Four beams tie the two wheel beams of a battery rail cart together under its deck. Trays of lead-acid cells hang between them.

Datum: the beam's mid-length, and the deck's underside.
- The wheel beams' inner faces are at ±593 mm. Depth available: 250 mm.
- Side loads bend each beam with 12.1 kN m along its whole length.
- Gas from the cells must pass through high up: at least 90 cm² (EN 62485-3).
- Ribs, 20 mm thick and 80 deep, meet some of the beams at 0 and ±280.
- Two cable conduits of 22 mm pass at -497 and -535, 26 mm down.
- A battery socket is fixed by two M6 screws at -286 and -260, 218 mm down, and needs a flat face.
- All beams should be interchangeable. 200 a year.

A rolled channel, 250 × 90, fills the depth and offers a flat back for the socket. It only has to be sawn to 1,186 mm and drilled, which suits 200 a year without tooling. S235 welds readily to its neighbours.

Eight 40 mm vents give 8 × 12.6 = 100 cm². They stand 34 mm below the deck, so their tops lie 14 mm below it and 4.5 mm below the edge of the channel's upper flange, where gas collects. They are at ±60, ±140, ±330 and ±410, clear of all three ribs.

At a vent the section still has about 278 cm³, so 12.1 kN m gives 44 MPa with no help from the deck.

An even 12 mm wall with sharp inner corners isn't a rolled size, so the beam is ordered as 250 × 90 × 9 × 13. Its flange is 16.5 mm thick at the web and 9.5 mm at the edge, with a 14 mm root radius. The vents cut up to 2.5 mm into the flange and the conduit holes 1.8 mm, so both need core drills that cut 40 mm deep from the back. Holes through the web alone would leave the vents partly shut and the conduits blocked. The 9 mm back is thick enough for M6.

Ribs that reach in under the flange must fit it. Their designer is asked to slope their tops from 9.5 mm below the deck at the flange's edge to 16.5 mm at the web, to cut 15 mm off the corner for the root radius, and to make them 3 mm longer than a 12 mm wall would need.

Two 22.5 mm holes take the conduits, and two M6 threads in the back take the socket's screws. Every beam gets the same holes, so none can be fitted in the wrong place.

The model, in CadQuery:

```python
"""Cross beam. z runs along it from its mid-length; x is up, from its mid-depth, 125 mm below the deck's underside"""

import cadquery as cq

GAUGE = 1435
RAIL_HEAD = 51
TRACK_X = (GAUGE + RAIL_HEAD) / 2
DECK_TOP = 450
PLATE = 12
BEAM_H = 250
BEAM_TOP = DECK_TOP - PLATE
BEAM_FOOT = BEAM_TOP - BEAM_H
BEAM_MIDDLE = BEAM_FOOT + BEAM_H / 2
WHEEL_BEAM_W = 300
BEAM_INNER = TRACK_X - WHEEL_BEAM_W / 2
CHANNEL_W = 90  # width of the channel's flanges
CHANNEL_WEB = 9
CHANNEL_ROOT, CHANNEL_EDGE = 16.5, 9.5  # thickness of the tapered flanges, at the web and at their edges
CHANNEL_ROOT_R, CHANNEL_EDGE_R = 14, 7
DRILL_DEPTH = 40  # from the back, since vents and conduit holes run into the upper flange
CROSS_BEAM_L = 2 * BEAM_INNER
CONDUIT_HOLE = 22.5
CONDUIT_X = -535
CONDUIT_Z = 412
VENT_D, VENT_Z = 40, 404  # 100 cm2 high in each cross beam let the cells' gas out (EN 62485-3 asks 90)
VENTS_X = (-410, -330, -140, -60, 60, 140, 330, 410)
CELL_W = 140
CELLS = 8
CELL_GAP = 2  # for the cases' tolerance, and for air
CELL_PITCH = CELL_W + CELL_GAP
CELLS_X = [(i - (CELLS - 1) / 2) * CELL_PITCH for i in range(CELLS)]
PLUG_X = -300
PLUG_Z = 220
PLUG_SCREWS = (14, 40)
CROSS_BEAM_WAYS = [(CONDUIT_Z - BEAM_MIDDLE, x) for x in (CELLS_X[0], CONDUIT_X)]
CROSS_BEAM_TAPS = [(PLUG_Z - BEAM_MIDDLE, PLUG_X + x) for x in PLUG_SCREWS]
CROSS_BEAM_VENTS = [(VENT_Z - BEAM_MIDDLE, x) for x in VENTS_X]


def channel(length):
    """Rolled channel 250 x 90 x 9 x 13 along z, its back on y = 0 and its flanges toward +y"""
    half = [(BEAM_H / 2, 0), (BEAM_H / 2, CHANNEL_W), (BEAM_H / 2 - CHANNEL_EDGE, CHANNEL_W), (BEAM_H / 2 - CHANNEL_ROOT, CHANNEL_WEB)]
    return (
        cq.Workplane("XY")
        .polyline(half + [(-x, y) for x, y in reversed(half)])
        .close()
        .extrude(length / 2, both=True)
        .edges("|Z")
        .edges(">>Y[1]")
        .fillet(CHANNEL_ROOT_R)
        .faces(">Y")
        .edges("|Z")
        .edges(">>X[1] or >>X[2]")
        .fillet(CHANNEL_EDGE_R)
    )


holes = (
    cq.Workplane("XZ")
    .pushPoints(CROSS_BEAM_WAYS)
    .circle(CONDUIT_HOLE / 2)  # ways for the battery's cables
    .pushPoints(CROSS_BEAM_VENTS)
    .circle(VENT_D / 2)
    .pushPoints(CROSS_BEAM_TAPS)
    .circle(6 / 2)  # M6, for a tray's socket
    .extrude(-DRILL_DEPTH)
)

result = channel(CROSS_BEAM_L).cut(holes)
```
